This piece closes the lower end of a stand's steel pole and fixes it to a heavy base. The pole is a tube of 25 mm outside and 22.6 mm inside diameter, and is joined to the foot permanently. Taking the base's seat as datum, the foot stands on a flat round face 38 mm across, sunk 1.5 mm into the base, and an M10 bolt reaches 16.8 mm above that face from below. A spanner must hold the foot while the bolt is tightened. The pole brings 172 N down and a bending moment of 34 N m. A second tube, 20 mm outside and 17 mm inside, slides within the pole and comes to rest on the foot, sometimes with a knock. We need 20,000 a year, for indoor use.

The foot has to be weldable, so I use C10C steel, cold headed, then drilled and tapped M10 right through.

Below the tube it is a hexagon, 32 mm across flats and 8.5 mm high, with its corners rounded to 36.5 mm so that it drops into the 38 mm seat. The upper edge is bevelled to a 31.5 mm circle, which leaves about 3 mm of flat around the tube for the weld.

A spigot, 22.2 mm across and 12 mm long, centres the tube with 0.2 mm of play on each side. Its top is the stop for the sliding tube, whose 17 to 20 mm ring lands wholly on it. The total height of 20.5 mm takes in all 16.8 mm of the bolt. Over the hexagon's 16 mm half width, 34 N m would tip the foot on its edge at about 2.1 kN of bolt tension. To keep the whole seat closed, the bolt must press harder than the bending lifts at the corners: with 808 mm² of contact and a section modulus of 3,430 mm³, that is 34,000 / 3,430 x 808, or about 8 kN. This is some 140 MPa in the thread's 58 mm², easily reached with M10.

CAD program (FreeCAD, mm):

```python
"""Pole foot."""

import math

import FreeCAD as App
import Part
from FreeCAD import Vector

FOOT_AF, FOOT_D, FOOT_FACE, FOOT_H, FOOT_CHAMFER = 32, 36.5, 31.5, 8.5, 1.5  # hexagon for a 32 mm spanner
FOOT_SPIGOT = 12  # inside the tube
BOLT_M = 10
OUTER_D = 25
OUTER_WALL = 1.2
FOOT_PLAY = 0.4
OUTER_BORE = OUTER_D - 2 * OUTER_WALL
FOOT_PIN = (OUTER_BORE - FOOT_PLAY) / 2
FOOT_PROFILE = [(0, 0), (FOOT_D / 2, 0), (FOOT_D / 2, FOOT_H - FOOT_CHAMFER), (FOOT_FACE / 2, FOOT_H),
                (FOOT_PIN, FOOT_H), (FOOT_PIN, FOOT_H + FOOT_SPIGOT), (0, FOOT_H + FOOT_SPIGOT)]


def hexagon(across_flats):
    radius = across_flats / math.cos(math.pi / 6) / 2
    corners = [Vector(radius * math.cos(i * math.pi / 3), radius * math.sin(i * math.pi / 3), 0) for i in range(6)]
    return Part.Face(Part.makePolygon(corners + corners[:1]))


points = [Vector(x, 0, z) for x, z in FOOT_PROFILE]
profile = Part.Face(Part.makePolygon(points + points[:1]))
turned = profile.revolve(Vector(0, 0, 0), Vector(0, 0, 1), 360)
turned.rotate(Vector(0, 0, 0), Vector(0, 0, 1), 30)  # seam over a flat, not a corner

foot = hexagon(FOOT_AF).extrude(Vector(0, 0, FOOT_H + FOOT_SPIGOT)).common(turned)
foot = foot.cut(Part.makeCylinder(BOLT_M / 2, FOOT_H + FOOT_SPIGOT)).removeSplitter()

result = foot
Part.show(result)
```
